For a pair of greased, preloaded bearings in a spindle nose:
- Keeps the two outer rings 8 mm apart. It stands still in a 19 mm housing bore and is clamped endwise.
- Outer rings: 19 mm outside, about 15.5 inside at the face.
- Turning inside it at 60,000 rpm: a spacer 12.5 mm across and 8 long, and the bearings' inner rings, 13 mm across, with their cages.
- Both spacers must be equally long, or the 20 N preload changes.
- Air at slight pressure surrounds the pair and should hardly pass through it.
- Needed: 300 a year.

This ring has two jobs that pull its bore in opposite directions. To throttle the air it should hug the turning spacer, so most of its length is bored 12.6 mm, only 0.05 clear all round. At the ends that bore would rub on the 13 mm inner rings. I recess each end to 16.8 mm, 0.5 deep, so that it touches only the outer rings.

The outside is 18.98, a slip fit in the 19 mm housing, so it goes in with the bearings by hand.

It is turned from 100Cr6, hardened and ground. Its ends are then lapped together with the inner spacer to one length, parallel within 0.001, because the preload rests on that match. Bearing steel also expands with the rings beside it.

CAD program (CadQuery, mm):

```python
"""Outer spacer."""

import cadquery as cq


def steps(*rows, edge=0.3, bore=False):
    """Outline of a stepped shaft or bore from z = 0: rows are (diameter, end); outside edges are broken."""
    side = -1 if bore else 1
    points, start = [], 0
    for k, (d, end) in enumerate(rows):
        broken = d - 2 * side * edge
        rises = k == 0 or side * (d - rows[k - 1][0]) > 2 * edge + 0.05
        falls = k == len(rows) - 1 or side * (d - rows[k + 1][0]) > 2 * edge + 0.05
        points += [(broken, start), (d, start + edge)] if rises else [(d, start)]
        points += [(d, end - edge), (broken, end)] if falls else [(d, end)]
        start = end
    return points


SLIP = 0.02
SPACER_GAP = 0.1
FRONT_SEAT_D = 19
INNER_LAND, OUTER_LAND, SPACER_L, SPACER_RECESS = 12.5, 16.8, 8, 0.5
OUTER_SPACER_OUT = steps((FRONT_SEAT_D - SLIP, SPACER_L), edge=0.15)
OUTER_SPACER_IN = steps((OUTER_LAND, SPACER_RECESS), (INNER_LAND + SPACER_GAP, SPACER_L - SPACER_RECESS), (OUTER_LAND, SPACER_L),
                        edge=0.15, bore=True)


def turned(outline):
    """The solid between an outline and the axis."""
    points = [(0, outline[0][1]), *[(d / 2, z) for d, z in outline], (0, outline[-1][1])]
    return cq.Workplane("XZ").polyline(points).close().revolve(360, (0, 0, 0), (0, 1, 0))


outside = OUTER_SPACER_OUT
inside = OUTER_SPACER_IN

result = turned(outside).cut(turned(inside))
```
